The front of our pool cleaner's hood needs a nameplate. The hood is an ASA moulding, arched to a radius of 76 mm about a crosswise axis. The free field on it is about 80 mm wide and 80 mm along the arch. The plate should follow the arch without gaps, since dirt and fingernails find every lifted edge, and stand no more than 2 mm proud. It needs a raised field of at least 40 × 12 mm for the name. It sees strong sun, chlorinated water and knocks from pool walls, and carries no load. Quantity: 15,000 a year.

The plate is injection moulded in ASA, the hood's own material. Both then expand alike, stand the sun equally well, and take the same adhesive.

Its back is curved to the hood's 76 mm radius, so the glue film is even out to the edge and no corner has to be bent down. The body is a rounded shield, 53 mm wide and 44 mm high, and 1.2 mm thick.

A rim 2 mm wide and a banner of 46 × 15 mm stand 0.5 mm higher, so the plate is 1.7 mm at its thickest, within the 2 mm allowed. The banner gives the name its field; it crosses the shield and runs up to 9 mm past its tapering sides. The shield's own corners have a radius of 7.6 mm. The banner's have only 0.8 mm, so they are the likeliest place to catch and peel, and need glue right to the edge.

The model, in FreeCAD:

```python
"""Badge. A shield, curved to the hood."""

import math
import FreeCAD as App
import Part
from FreeCAD import Vector

DRUM_R = 76
BADGE_T = 1.2
BADGE_OUTLINE = [(19, 15.5, 7.6), (-19, 15.5, 7.6), (0, -13.7, 7.6)]
BANNER, BANNER_Y = (46, 15), 1.9


def polar(at, radius, degrees):
    return (at[0] + radius * math.cos(math.radians(degrees)), at[1] + radius * math.sin(math.radians(degrees)))


def bearing_of(a, b):
    return math.degrees(math.atan2(b[1] - a[1], b[0] - a[0]))


def outline(circles, grow=0.0, z=0.0):
    """The face inside a band laid anticlockwise round circles (x, y, r); a negative r is a hollow."""
    circles = [(x, y, r + grow) for x, y, r in circles]
    normals = [bearing_of(a, b) - math.degrees(math.acos((a[2] - b[2]) / math.dist(a[:2], b[:2]))) for a, b in zip(circles, circles[1:] + circles[:1])]
    edges = []
    for k, here in enumerate(circles):
        start, end, after = normals[k - 1], normals[k], circles[(k + 1) % len(circles)]
        sweep = (end - start) % 360 if here[2] > 0 else -((start - end) % 360)
        edges.append(Part.Arc(*[Vector(*polar(here, here[2], start + sweep * f), z) for f in (0, 0.5, 1)]).toShape())
        edges.append(Part.makeLine(Vector(*polar(here, here[2], end), z), Vector(*polar(after, after[2], end), z)))
    return Part.Face(Part.Wire(edges))


def shell(height):
    drum = Part.makeCylinder(DRUM_R + height, 80)
    drum.Placement = App.Placement(Vector(-40, 0, -DRUM_R), App.Rotation(Vector(0, 1, 0), 90))
    return drum


up = Vector(0, 0, 12)
rim = outline(BADGE_OUTLINE, 0, -8).extrude(up).cut(outline(BADGE_OUTLINE, -2, -8).extrude(up))

banner = Part.makeBox(*BANNER, 12, Vector(-BANNER[0] / 2, BANNER_Y - BANNER[1] / 2, -8))
banner = banner.makeFillet(0.8, [e for e in banner.Edges if e.BoundBox.ZLength > 11])

raised = rim.fuse(banner).removeSplitter().common(shell(BADGE_T + 0.5))
panel = outline(BADGE_OUTLINE, -1, -8).extrude(up).common(shell(BADGE_T))

result = raised.fuse(panel).removeSplitter().cut(shell(0)).removeSplitter()
Part.show(result)
```
